This fixed axle carries a wheel with a motor inside it and leads the motor's 6 mm cable out. With z along the axis from the tyre's middle, positive outward, in mm, it is clamped from z −81 to −41 in a 16 bore under a cap whose flat face lies 6.5 from the axis; a 6003 bearing (bore 17) sits at z −31 to −21, with a shaft seal 17 × 28 × 5 beside it at z −37 to −32, a stator carrier (bore 19, key 6 × 6 × 12 with round ends) at z −2 to 10, and a 6002 bearing (bore 15) at z 14 to 23, with a spring washer 0.8 thick on its inner side. The cable enters between z −18 and −5 and leaves at z −81 through a sealing bush made for an 8 mm hole. Up to 460 N act upward at the tyre, 320 N sideways at its tread, 84 from the axis, and 16 N·m at the stator; 400 are needed a year.

Bending is worst where the axle leaves its clamp: 460 N × 41 mm + 320 N × 84 mm = 45.7 N·m. There the section is 15.95 mm round, less an 8 mm bore and the flat, which leaves 331 mm³ and 138 MPa. C45 carries that easily, so the bore costs nothing that matters. It is turned from both ends, milled, ground under the seal and blackened.

The diameters step up to a 22 mm collar between z −21 and −2. The inner bearing stops against one side of it, the stator carrier against the other. The bearing seats are 0.01 mm under size, so that the inner rings slide and the spring washer can preload both bearings from a shoulder at z 13.2. The carrier's seat is 0.04 mm over size for a press fit. The seal's lip runs on the inner bearing's diameter, which is plunge-ground to Ra 0.2 to 0.8 µm from z −38 to −31, because turning marks would carry grease past the lip.

The cable enters by a slot 13 × 7 mm in the collar, where the section is largest. The bore ends at z −5, so the metal under the keyway stays solid. Flat, slot and keyway are milled in one set-up.

CAD program (CadQuery, mm):

```python
"""Axle. Hollow for the motor's lead, which enters by the slot in the collar."""

import cadquery as cq

WHEEL_Y = 145
POST_Y = 84
SLIDER_WIDTH = 40
CLAMP_D = 16
AXLE_FLAT = 6.5
HUB_FLOOR = 14
OUTER_BEARING = (15, 32, 9, 20.4)
INNER_BEARING = (17, 35, 10, 22.8)
COVER_FACE = -21
CARRIER_FLOOR = -2
AXLE_SEAT, AXLE_COLLAR, AXLE_BORE, AXLE_BORE_END = 19, 22, 8, -5
AXLE_SHOULDER = POST_Y + SLIDER_WIDTH / 2 - WHEEL_Y
AXLE_END, AXLE_TIP = AXLE_SHOULDER - SLIDER_WIDTH, HUB_FLOOR + OUTER_BEARING[2]
LEAD_SLOT_Z = -11.5
LEAD_SLOT = (13, 7)
KEY = 6
KEY_LENGTH = 12
KEY_Z = 5.5
KEY_DEPTH = 3.5
PRESS, SLIDE_FIT, SLIP = 0.02, 0.01, 0.05  # PRESS narrows the keyway; on the diameter, SLIDE_FIT lets the standing inner rings slide (g6) and SLIP is the clearance in the clamp
CARRIER_PRESS = 0.04
END_FLOAT = 0.8
KEY_SEAT = (KEY_LENGTH, KEY - PRESS)  # P9


def level(z):
    """The plane at z along the axle; its sketches are (x, y), and it faces outward (+z)."""
    return cq.Workplane("XY", origin=(0, 0, z))


AXLE_STEPS = [(CLAMP_D - SLIP, AXLE_END), (INNER_BEARING[0] - SLIDE_FIT, AXLE_SHOULDER), (AXLE_COLLAR, COVER_FACE), (AXLE_SEAT + CARRIER_PRESS, CARRIER_FLOOR), (OUTER_BEARING[0] - SLIDE_FIT, HUB_FLOOR - END_FLOAT)]
CHAMFERED_ENDS = ["<Z", "<Z", None, ">Z", ">Z"]

axle = cq.Workplane("XY")
for (d, start), stop, end in zip(AXLE_STEPS, [z for _, z in AXLE_STEPS[1:]] + [AXLE_TIP], CHAMFERED_ENDS):
    step = level(start).circle(d / 2).extrude(stop - start)
    if end:
        step = step.faces(end).edges().chamfer(0.3)
    axle = axle.union(step)

axle = axle.cut(level(AXLE_END).circle(AXLE_BORE / 2).extrude(AXLE_BORE_END - AXLE_END))
axle = axle.cut(
    cq.Workplane("XY")
    .box(2 * CLAMP_D, CLAMP_D - AXLE_FLAT, AXLE_SHOULDER - AXLE_END, centered=(True, False, False))
    .translate((0, AXLE_FLAT, AXLE_END))
)
for y, z, size in ((0, LEAD_SLOT_Z, LEAD_SLOT), (AXLE_SEAT / 2 - KEY_DEPTH, KEY_Z, KEY_SEAT)):
    axle = axle.cut(cq.Workplane("XZ", origin=(0, y, z)).slot2D(*size, angle=90).extrude(-AXLE_COLLAR))

result = axle
```
